A granite stage floats on air isolators, and each isolator stands on a hollow steel post. This part closes the post's top and carries the isolator. The post is 350 mm square with a 12 mm wall. The isolator's base is 370 mm square and 15 mm thick, and is held by four M12 screws on a 330 mm square about the post's centre, which puts them right above the post's corners. It bears up to 19 kN downward, indoors, in a painted frame. 72 are needed a year.

The screws stand over the post's wall, so they can't run through into the hollow: the plate itself must hold the whole thread. I make it 20 mm thick. An M12 x 30 screw passes the 15 mm base and engages 15 mm, and 5 mm remain above the wall.

S235 welds to the post without trouble, and a laser cuts the outline from plate. At 400 mm square it stands 25 mm proud of the post all round, which gives the fillet weld a ledge and carries the full isolator base. A 40 mm hole in the middle vents the closed post during welding. The four threads are tapped after welding, so heat and spatter can't spoil them. The outline's edges are broken by 0.3 mm by hand, since the plate is too long for the tumbler.

The part in OpenSCAD (millimetres):

```openscad
// Pedestal plate.

$fn = 96;

EDGE_BREAK = 0.3;
eps = 0.01;

function grid(du, dv, nu = 2, nv = 2, u = 0, v = 0) =
    [for (i = [0 : nu - 1], j = [0 : nv - 1])
        [u + (i - (nu - 1) / 2) * du, v + (j - (nv - 1) / 2) * dv]];

PEDESTAL_PLATE_W = 400;
PEDESTAL_PLATE_T = 20;
VENT = 20;
CORNER_R = 10;
ISOLATOR_BOLTS = grid(330, 330);

// Flat-bottomed holes, sunk from the level z = 0.
module sunk(places, diameter, depth) {
    for (p = places)
        translate([p[0], p[1], -depth])
            cylinder(d = diameter, h = depth + eps);
}

// A sheet t thick with rounded corners, its outline chamfered on both sides.
module sheet(w, t, r, edge) {
    hull()
        for (p = grid(w - 2 * r, w - 2 * r))
            translate([p[0], p[1], 0]) {
                cylinder(r = r - edge, h = t);
                translate([0, 0, edge])
                    cylinder(r = r, h = t - 2 * edge);
            }
}

dressed = true;

difference() {
    sheet(PEDESTAL_PLATE_W, PEDESTAL_PLATE_T, CORNER_R, dressed ? EDGE_BREAK : 0);
    translate([0, 0, -eps])
        cylinder(r = VENT, h = PEDESTAL_PLATE_T + 2 * eps);
    translate([0, 0, PEDESTAL_PLATE_T])
        sunk(ISOLATOR_BOLTS, 12, PEDESTAL_PLATE_T + eps);
}
```
